- One design serves two jobs on a prosthetic knee's damper. One piece locks the damper's pivot ring in place; two, tightened together, form an adjustable spring seat.
- All go on the cylinder's M32 × 1.5 outer thread.
- Datum: the pivot axis. The pivot ring's upper face is at 8 mm, the spring seat at 40 mm and the thread's end at 46 mm.
- The spring is 38 mm outside, of 2.8 mm wire, and presses with up to 170 N.
- The locking piece should survive the damper's full 8.6 kN, should the pivot ring's own thread not share it.
- Side bars leave 44 mm across.
- Adjusted by hand tool in a clinic. Fifteen a year.

Locking load, not spring load, is what tests the thread. With half the thread's length counted as metal in shear, a 5 mm ring offers π × 32 × 5 × 0.5 = 251 mm². The full 8.6 kN then gives 34 MPa, which 6061-T6 carries easily. Three rings use 15 mm of the thread.

The outside is 39 mm. That supports the whole 38 mm coil and leaves 2.5 mm to each side bar.

A hexagon 38 mm across flats, to support the whole coil, would measure 43.9 mm over its corners and all but touch the side bars. So the ring is round, and four radial holes take a hook spanner. They are 2.5 mm across and 1.6 mm deep, leaving 1.9 mm of wall over the thread. The ring is turned, threaded and parted off, with 0.3 mm edges; the holes are drilled in a jig.

The part in CadQuery (millimetres):

```python
"""Ring nut. z = 0 is its own lower face, which stands 8, 30 or 35 mm above the pivot axis in the three places."""

import cadquery as cq

BARREL_THREAD = 32
NUT_D = 39
NUT_H = 5
NUT_HOLES = 4


def sleeve(d, bore, z0, z1, edge=0.3):
    """A plain ring with broken edges."""
    return (
        cq.Workplane("XY", origin=(0, 0, z0))
        .circle(d / 2)
        .circle(bore / 2)
        .extrude(z1 - z0)
        .faces("|Z")
        .edges()
        .chamfer(edge)
    )


def nut_hole(d, depth):
    """A radial hole on +x, run out past the rim."""
    return (
        cq.Workplane("YZ", origin=(NUT_D / 2 - depth, 0, NUT_H / 2))
        .circle(d / 2)
        .extrude(depth + 1)
    )


nut = sleeve(NUT_D, BARREL_THREAD, 0, NUT_H)
hole = nut_hole(2.5, 1.6)  # for a hook spanner
for k in range(NUT_HOLES):
    nut = nut.cut(hole.rotate((0, 0, 0), (0, 0, 1), 360 * k / NUT_HOLES))

result = nut
```
